Rain runs down into the pod past the rotor head, and we want a cover that turns with the head and throws it clear.

Measure from the mast axis and the blade plane. The hub's flat top is 9 mm above that plane, with an M5 thread on the axis, 10 mm deep, and three 4 mm holes, 4 mm deep, at radius 12, midway between the blades. Below, the pod's neck ends 28 mm under the blade plane, in an oval of 116 × 108 mm.

Three blade grips stand 120° apart. Each hinges at radius 19 and can rise 14°. It is 29 mm across near the hub, and 36 mm from radius 66 outward. The cover must never touch them. Top speed is 1,400 rpm, outdoors, from −20 °C. Yearly need: 80.

A shallow dome 152 mm across overhangs the 116 mm neck by 18 mm at its ends, so most water leaves outside it; some can fall through the notches.

The grips decide the rest. At 14° the wide part of a grip reaches 29 mm above the blade plane near radius 60, while the dome's top there is only 25 mm up. Three notches, 42 mm wide, therefore start at radius 50 and leave 3 mm each side of a grip. Three pegs of 3.7 mm drop into the hub's 4 mm holes, so each notch finds its grip, but only roughly: 0.15 mm of play at radius 12 lets the cap turn 0.7° either way, which is 0.9 mm at the rim. Notches 38 mm wide would leave only 1 mm each side: the play uses nearly all of that, and pegs printed 0.2 mm thin use the rest, so the cap could touch a rising grip. With 3 mm each side, pegs as thin as that let the rim shift 1.5 mm, and half the gap remains.

One M5 screw holds the cap. Its head sits 21 mm down a well, on a 4 mm floor, which keeps the screw short.

I print it in PA12: notches, pegs and well come in one piece without a tool. The skin is under 2 mm thick. At 1,400 rpm its rim moves at only 11 m/s, so spin stress is negligible.

CAD program (OpenSCAD, mm):

```openscad
// Hub cap.

$fn = 192;

clear_5 = 5.5;          // clearance hole
cap_r = 76;
cap_rim = 17;
cap_rise = 17;
cap_wall = 1.6;
cap_notch = 50;         // notches from that radius let the grips rise
cap_foot = 4;
cap_pegs = 12;          // pegs in the hub clock the cap
cap_peg = [4, 4];
hub_top = 9;
fork_d = 36;

top = cap_rim + cap_rise;
seat = hub_top + cap_foot;
eps = 0.01;

// Centre of the circle through three points
function centre(a, b, c) =
    let (d = 2 * (a.x * (b.y - c.y) + b.x * (c.y - a.y) + c.x * (a.y - b.y)))
    [(a * a * (b.y - c.y) + b * b * (c.y - a.y) + c * c * (a.y - b.y)) / d,
     (a * a * (c.x - b.x) + b * b * (a.x - c.x) + c * c * (b.x - a.x)) / d];

// Points of the arc about c, from p to q
function arc(c, p, q, n = 32) =
    let (r = norm(p - c),
         a = atan2(p.y - c.y, p.x - c.x),
         b = atan2(q.y - c.y, q.x - c.x))
    [for (i = [0 : n]) let (t = a + (b - a) * i / n) c + r * [cos(t), sin(t)]];

module profile() {
    crown = [0, top];
    edge = [cap_r, cap_rim + cap_wall];
    rim = [cap_r - 1, cap_rim];
    root = [17, top - 2.6];

    polygon(concat(
        arc(centre([-edge.x, edge.y], crown, edge), crown, edge),
        [[cap_r, cap_rim]],
        arc(centre(rim, [45, top - 7.2], root), rim, root),
        [[9, top - 7], [9, seat], [cap_pegs + 3, seat],
         [cap_pegs + 3, hub_top], [0, hub_top]]
    ));
}

module rounded_rectangle(x, y, r) {
    offset(r) square([x - 2 * r, y - 2 * r], center = true);
}

// Origin in the blades' plane.
module hub_cap() {
    difference() {
        union() {
            rotate_extrude() profile();
            for (a = [60, 180, 300])
                rotate([0, 0, a])
                    translate([cap_pegs, 0, hub_top - (cap_peg[1] - 1)])
                        cylinder(r = cap_peg[0] / 2 - 0.15, h = cap_peg[1] - 1 + eps);
        }

        for (a = [0, 120, 240])
            rotate([0, 0, a])
                translate([cap_notch + fork_d / 2, 0, 0])
                    linear_extrude(top)
                        rounded_rectangle(fork_d, fork_d + 6, 12);      // 3 each side of a grip, as the pegs' play lets the cap turn

        translate([0, 0, hub_top - eps]) cylinder(d = clear_5, h = top);
        translate([0, 0, seat]) cylinder(r = 6, h = top - seat + eps);
    }
}

hub_cap();
```
